Inset doors on a highboard need something to close against, so that they finish flush with the case. One small piece should serve all four places: two for the bar's flap and one for each cupboard door. That makes 800 a year.

It goes under the cabinet's top, a 22 mm plywood panel, beside an upright. The shut doors' rear faces are 22 mm behind the cabinet's front. Their upper edges are 2 mm below the top, and their sides start 2 mm from the upright.

Bottles and glasses pass beneath, so stay within 10 mm of the top and 60 mm of the cabinet's front. A door may be pushed shut with 100 N.

The piece has to reach past the 2 mm gap and catch the door without getting in a bottle's way. At 5 mm thick it overlaps the door by 3 mm and hangs well inside the 10 mm allowed.

It is 30 mm long, of which 28 meet the door. A 100 N push gives 100 / (28 x 3) = 1.2 MPa, which teak takes easily. The grain runs along the length. A depth of 24 mm gives a good glue face and ends 46 mm behind the cabinet's front.

One central countersunk hole takes a 3 x 16 screw, which enters the top by 11 mm, half its thickness. The screw holds the piece in position while the glue sets. With the hole in the middle there is no left or right version. It is sawn from planed strip, drilled in a jig and lacquered on all but the glue face, which stays bare.

The part in CadQuery (millimetres):

```python
"""Stop, drawn upside down: z = 0 is the face that is glued under the top."""

import cadquery as cq

SCREW = 3
STOP_L, STOP_W, STOP_T = 30, 24, 5

# Clearance hole for a countersunk wood screw of diameter SCREW
result = (
    cq.Workplane("XY")
    .box(STOP_L, STOP_W, STOP_T, centered=(True, True, False))
    .faces(">Z")
    .workplane()
    .cskHole(SCREW + 0.4, 2 * SCREW, 90)
)
```
